Dishes travel on a two-tier rack in front of a waiter robot, and each tier is a flat frame, 480 mm wide and 365 mm deep outside, of which this part forms one side; with four in a rack, 800 are needed a year. It meets the front and rear rails, 20 mm square with 1.5 mm corners and ends cut at 45°, flush on all faces. The worst case is in the lower tier, which hangs from posts on its rear corners: 25 N of dishes halfway along and 150 N from a guest leaning on the front corner, 345 mm from the post; food is spilt on it and it is wiped with detergent.

Spilt food and detergent call for stainless steel, and the neighbours set the outline: 20 mm square tube, 365 mm long, cut at 45° at both ends. The mitres close the tube's ends, so no food gets inside, and the frame needs no end caps.

The wall is mine to choose. If the rear post alone holds the tier, the rail sees 150 × 345 + 25 × 172 = 56,000 N mm. With a 1 mm wall the section has 442 mm³, so the stress is 127 MPa, about 60% of the yield of 304. A thicker wall would only add mass at the front of the robot, where it tips.

The rail is sawn from stock tube, TIG welded into its frame and polished with it. It has no holes.

CAD program (CadQuery, mm):

```python
"""Side rail."""

import cadquery as cq

RAIL = 20
RAIL_WALL = 1
RAIL_CORNER = 1.5
TIER_D = 365


def box_section(long, wide, high, wall, corner):
    """A length of rectangular tube along x."""
    bore = (
        cq.Workplane("XY")
        .box(long, wide - 2 * wall, high - 2 * wall)
        .edges("|X")
        .fillet(corner - wall)
    )
    return cq.Workplane("XY").box(long, wide, high).edges("|X").fillet(corner).cut(bore)


length = TIER_D
middle = (length - RAIL) / 2  # half the rail's length along its centre line

# Both ends are mitred at 45 degrees, with the long side at -y
mitres = (
    cq.Workplane("XY")
    .polyline([
        (-middle - RAIL, -RAIL),
        (middle + RAIL, -RAIL),
        (middle - RAIL, RAIL),
        (-middle + RAIL, RAIL),
    ])
    .close()
    .extrude(RAIL, both=True)
)

rail = box_section(length + 2 * RAIL, RAIL, RAIL, RAIL_WALL, RAIL_CORNER).intersect(mitres)

result = rail
```
